- Job: carry the right side of a 2.5-inch drive in its carrier, earth it, and hold a small contact board at the rear.
- Axes: x rearward from the shield's front face, y negative to the right, z from the bay floor.
- Drive base z = 1, side y = -34.9; M3 screws at x = 12.5 and 89.1, z = 4.
- Slide inner face y = -35.45, outer -37.5, bay wall -37.7. Windows for sprung earth contact: x 17 to 37 and 61.5 to 81.5, z 1.9 to 6.4.
- Pegs 3.4 x 3.1 at x = 47.3 and 93.6, z = 4.2. Slot at x 102.3 to 106.8, z 2.3 to 4.1, with a 1 mm ledge in front. Front window, open forward: x to 6.5, z 7.7 to 14.4. The board's flat cable comes in through it and runs along the slide's inner face to the board's rear face, at z 8.8 to 13.6; keep clear of it.
- M2 screw: y = -24.2, z = 5.5, on a face at x = 0.1. Keep the air vent at y -33 to -27 clear.
- Board: 0.8 thick, front face x = 110, y -35 to -29.5, z 5.8 to 15, with a leg down to z = 2.4 outside y = -31.7. Earth land at its top edge. Contacts push it forward with 5 N.
- 200,000 a year; the board is already wired when this part goes on.

The board needs a stiff, earthed seat right behind the drive's side support, so I make seat and support from one strip: 0.4 mm half-hard 304, stamped in a progressive die.

The shelf and wall form an L, with two bowed springs lanced from the wall to reach the bay. At the rear the wall turns inward into a plate at x = 109.6. Two hems fold over the board's edges; the upper one presses on the earth land. The shelf's tail stands up just in front of the board's leg and backs it.

The arm into the plate is 2.7 high. With 5 N acting 2.8 mm from the bend, it sees 14 / 0.072 = 194 MPa in bending. Contacts above the arm add some twist, but the strip yields only at 760.

Because the board is already wired, it can't be threaded in. The hems leave the die 15° open and the rear hook 90° open, so the rail goes on sideways and all three are closed afterwards. The front tab is cut back beyond y = -27 to leave the vent free.

The part in FreeCAD (millimetres):

```python
"""Right rail."""

import math

import FreeCAD as App
import Part
from FreeCAD import Vector

DRIVE_WIDTH, DRIVE_HEIGHT, DRIVE_PLAY, HOLE_PITCH, HOLE_RISE, HOLE_D = 69.85, 15, 0.25, 76.6, 3, 3.4
SHELF_Z, FRONT_HOLE_X = 1, 12.5
HOLE_Z = SHELF_Z + HOLE_RISE
DRIVE_HOLES = [(FRONT_HOLE_X, HOLE_Z), (FRONT_HOLE_X + HOLE_PITCH, HOLE_Z)]
STEEL, STEEL_R = 0.4, 0.4  # rail strip and its inside bend radius
FOIL = 0.1
BOARD = 0.8
CORNER = 0.5
HEIGHT = SHELF_Z + DRIVE_HEIGHT  # the slides stand just over the drive's lid
BOTTOM = FOIL
TOP, MID = BOTTOM + HEIGHT, BOTTOM + HEIGHT / 2
RAIL_Y, RAIL_TOP, RAIL_FRONT = (DRIVE_WIDTH + DRIVE_PLAY) / 2, 8.5, 2.8
SHELF_Y, SHELF_END, SHELF_R = 22, 106, 1.5
TAB_Y, TAB_OVER = 32, 3  # front tab, and how far it stands over its screw
TAB_CUT_Y, TAB_CUT_Z = 27, 2.2  # the right tab is cut back for air
LEAF_XS, LEAF_Z, LEAF_W, LEAF_GAP, LEAF_WINDOW = (18, 62.5), 4.6, 2.4, 0.6, 20.5
LEAF_RUNS = [(0, 27, 1), (0.4, -43, 22), (0.3, 0, 0)]  # 0.7 proud; pressed flush, it stays elastic and its tip clears the drive
RELIEF_X, RELIEF_Y, RELIEF_TOP = (14.5, 34.5), 33.9, 2
PEG_XS = (47.3, 93.6)
PEG_Z = 4.2
PEG_L = 4
PEG_H = 3.4
HOOK_R = 0.6
HOOK_LEG = 1.3
HOOK_RUNS = [(0, 180, HOOK_R), (HOOK_LEG, 0, 0)]
SHELF_HOLES, SHELF_HOLE_D = [(41, 32.3), (98.5, 32.3)], 2.5
LUG_W, LUG_L, LUG_Z = 2.2, 1.2, RAIL_TOP - STEEL - STEEL_R  # lug in the right slide's front window
LANCE_X, LANCE_END, LANCE_Z, LANCE_W = 102.5, 107, 3.2, 1.2  # hook in the right slide's lower slot
BRACKET_X, BRACKET_Y, BRACKET_Z = 109.6, 29.5, (5.8, 15)
HEM_R, HEM_LEG, LOW_HEM_Y = BOARD / 2, 1.2, 31.5  # the hems are crimped on the contact board, the upper one on its earth land
HEM_RUNS = [(0, 180, HEM_R), (HEM_LEG, 0, 0)]
TAIL_Y, TAIL_TOP = (31.2, 34), 4.2
BEND_X, PLATE_Y = BRACKET_X - STEEL_R, RAIL_Y - STEEL_R - LEAF_GAP
SLIDE_IN = RAIL_Y + STEEL
RIGHT_END = 111
SCREW_Y = 24.2
SCREW_D = 2
SCREW_HOLE = SCREW_D + 0.4
SCREW_Z = {1: MID, -1: 5.5}  # 1 is the left rail's screw, -1 the right rail's


def span(x0, x1, y0, y1, z0, z1):
    """A box between its faces."""
    return Part.makeBox(x1 - x0, y1 - y0, z1 - z0, Vector(x0, y0, z0))


def rounded(box, axis, radius):
    """The box with its edges along that axis rounded."""
    edges = [e for e in box.Edges if abs(e.tangentAt(e.FirstParameter).dot(axis)) > 0.9]
    return box.makeFillet(radius, edges)


def polar(length, angle):
    """A vector of that length and heading."""
    return Vector(length * math.cos(math.radians(angle)), length * math.sin(math.radians(angle)), 0)


def bent(plane, start, heading, runs, thick, width):
    """A bent strip, its section on the given plane. Each run of its middle line is a straight, a turn to the left and the inside radius."""
    pieces = []  # places and headings along each straight or arc
    at, way = Vector(start[0], start[1], 0), heading
    for length, turn, radius in runs:
        if length:
            end = at + polar(length, way)
            pieces.append([(at, way), (end, way)])
            at = end
        if turn:
            r = math.copysign(radius + thick / 2, turn)
            centre = at + polar(r, way + 90)
            arc = [(centre - polar(r, a + 90), a) for a in (way, way + turn / 2, way + turn)]
            pieces.append(arc)
            at, way = arc[-1]

    def edge(place, side):
        return place[0] + polar(side * thick / 2, place[1] + 90)

    def draw(places, side):
        points = [edge(place, side) for place in places]
        curve = Part.Arc(*points) if len(points) == 3 else Part.LineSegment(*points)
        return curve.toShape()

    first, last = pieces[0][0], pieces[-1][-1]
    outline = [draw(piece, 1) for piece in pieces]
    outline.append(Part.makeLine(edge(last, 1), edge(last, -1)))
    outline += [draw(piece[::-1], -1) for piece in reversed(pieces)]
    outline.append(Part.makeLine(edge(first, -1), edge(first, 1)))
    strip = Part.Face(Part.Wire(outline)).extrude(Vector(0, 0, width))
    strip.Placement = plane
    return strip


def side_plane(y):
    """x and z at that y; it faces -y."""
    return App.Placement(Vector(0, y, 0), App.Rotation(Vector(1, 0, 0), 90))


def cross_plane(x):
    """y and z at that x; it faces +x."""
    return App.Placement(Vector(x, 0, 0), App.Rotation(Vector(1, 1, 1), 120))


def flat_plane(z):
    """x and y at that z; it faces +z."""
    return App.Placement(Vector(0, 0, z), App.Rotation())


def rail_body(end, top, screw_z):
    """What both rails share, drawn on the left: shelf, wall, front tab, leaf springs and holes."""
    rail = bent(
        cross_plane(RAIL_FRONT),
        (SHELF_Y, SHELF_Z - STEEL / 2),
        0,
        [(RAIL_Y - STEEL_R - SHELF_Y, 90, STEEL_R), (top - SHELF_Z - STEEL_R, 0, 0)],
        STEEL,
        end - RAIL_FRONT,
    )
    tab = bent(
        side_plane(TAB_Y),
        (RAIL_FRONT, SHELF_Z - STEEL / 2),
        180,
        [(RAIL_FRONT - FOIL - STEEL - STEEL_R, -90, STEEL_R), (screw_z + TAB_OVER - SHELF_Z - STEEL_R, 0, 0)],
        STEEL,
        TAB_Y - SHELF_Y,
    )
    rail = rail.fuse(tab)
    rail = rail.cut(Part.makeCylinder(SCREW_HOLE / 2, 1, Vector(0, SCREW_Y, screw_z), Vector(1, 0, 0)))
    for x, z in DRIVE_HOLES:
        rail = rail.cut(Part.makeCylinder(HOLE_D / 2, STEEL, Vector(x, SLIDE_IN, z), Vector(0, -1, 0)))
    for x in PEG_XS:
        peg = span(x - PEG_L / 2, x + PEG_L / 2, RAIL_Y, SLIDE_IN, PEG_Z - PEG_H / 2, PEG_Z + PEG_H / 2)
        rail = rail.cut(rounded(peg, Vector(0, 1, 0), CORNER))
    rail = rail.cut(span(*RELIEF_X, RELIEF_Y, SLIDE_IN, 0, RELIEF_TOP))
    for x in LEAF_XS:
        window = span(
            x - LEAF_GAP, x + LEAF_WINDOW, RAIL_Y, SLIDE_IN, LEAF_Z - LEAF_W / 2 - LEAF_GAP, LEAF_Z + LEAF_W / 2 + LEAF_GAP
        )
        root = span(x - LEAF_GAP, x, RAIL_Y, SLIDE_IN, LEAF_Z - LEAF_W / 2, LEAF_Z + LEAF_W / 2)
        leaf = bent(flat_plane(LEAF_Z - LEAF_W / 2), (x, RAIL_Y + STEEL / 2), 0, LEAF_RUNS, STEEL, LEAF_W)
        rail = rail.cut(window.cut(root)).fuse(leaf)
    return rail.removeSplitter()


rail = rail_body(BEND_X - LEAF_GAP, RAIL_TOP, SCREW_Z[-1])
rail = rail.cut(rounded(span(0, FOIL + STEEL, TAB_CUT_Y, RAIL_Y, TAB_CUT_Z, TOP), Vector(1, 0, 0), CORNER))
rail = rail.cut(rounded(span(SHELF_END, RIGHT_END, 0, TAIL_Y[0], 0, SHELF_Z), Vector(0, 0, 1), SHELF_R))
for x, y in SHELF_HOLES:
    rail = rail.cut(Part.makeCylinder(SHELF_HOLE_D / 2, SHELF_Z, Vector(x, y, 0)))
shelf_corner = Vector(SHELF_END, SHELF_Y, SHELF_Z - STEEL / 2)
corner_edge = min(rail.Edges, key=lambda e: e.CenterOfMass.distanceToPoint(shelf_corner))
rail = rail.makeFillet(SHELF_R, [corner_edge])

# reliefs for lug and hook
lance_window = span(
    LANCE_X - LEAF_GAP, LANCE_END, RAIL_Y, SLIDE_IN, LANCE_Z - LANCE_W / 2 - LEAF_GAP, LANCE_Z + LANCE_W / 2 + LEAF_GAP
)
lance_root = span(LANCE_X - LEAF_GAP, LANCE_X, RAIL_Y, SLIDE_IN, LANCE_Z - LANCE_W / 2, LANCE_Z + LANCE_W / 2)
rail = (
    rail.cut(span(RAIL_FRONT, RAIL_FRONT + LUG_W, RAIL_Y, SLIDE_IN, LUG_Z, RAIL_TOP))
    .cut(span(RAIL_FRONT + LUG_W, RAIL_FRONT + LUG_W + LEAF_GAP, RAIL_Y, SLIDE_IN, LUG_Z - LEAF_GAP, RAIL_TOP))
    .cut(lance_window.cut(lance_root))
)

lug = bent(
    cross_plane(RAIL_FRONT),
    (RAIL_Y + STEEL / 2, LUG_Z),
    90,
    [(0, -90, STEEL_R), (LUG_L, 0, 0)],
    STEEL,
    LUG_W,
)
hook = bent(flat_plane(LANCE_Z - LANCE_W / 2), (LANCE_X, RAIL_Y + STEEL / 2), 0, HOOK_RUNS, STEEL, LANCE_W)

# the shelf's tail stands up and backs the contact board's leg
tail = bent(
    side_plane(TAIL_Y[1]),
    (BEND_X - LEAF_GAP, SHELF_Z - STEEL / 2),
    0,
    [(LEAF_GAP, 90, STEEL_R), (TAIL_TOP - SHELF_Z - STEEL_R, 0, 0)],
    STEEL,
    TAIL_Y[1] - TAIL_Y[0],
)

# contact bracket: arm, plate and two hems
arm = bent(
    flat_plane(BRACKET_Z[0]),
    (BEND_X - LEAF_GAP, RAIL_Y + STEEL / 2),
    0,
    [(LEAF_GAP, -90, STEEL_R), (LEAF_GAP, 0, 0)],
    STEEL,
    RAIL_TOP - BRACKET_Z[0],
)
plate = span(BRACKET_X, BRACKET_X + STEEL, BRACKET_Y, PLATE_Y, *BRACKET_Z)
rail = rail.fuse(lug).fuse(hook).fuse(tail).fuse(arm).fuse(plate)
for z, y, way in ((BRACKET_Z[0], LOW_HEM_Y, -1), (BRACKET_Z[1], PLATE_Y, 1)):
    hem = bent(
        side_plane(y),
        (BRACKET_X + STEEL / 2, z),
        way * 90,
        [(leg, -way * turn, radius) for leg, turn, radius in HEM_RUNS],
        STEEL,
        y - BRACKET_Y,
    )
    rail = rail.fuse(hem)

result = rail.removeSplitter().mirror(Vector(0, 0, 0), Vector(0, 1, 0))
Part.show(result)
```
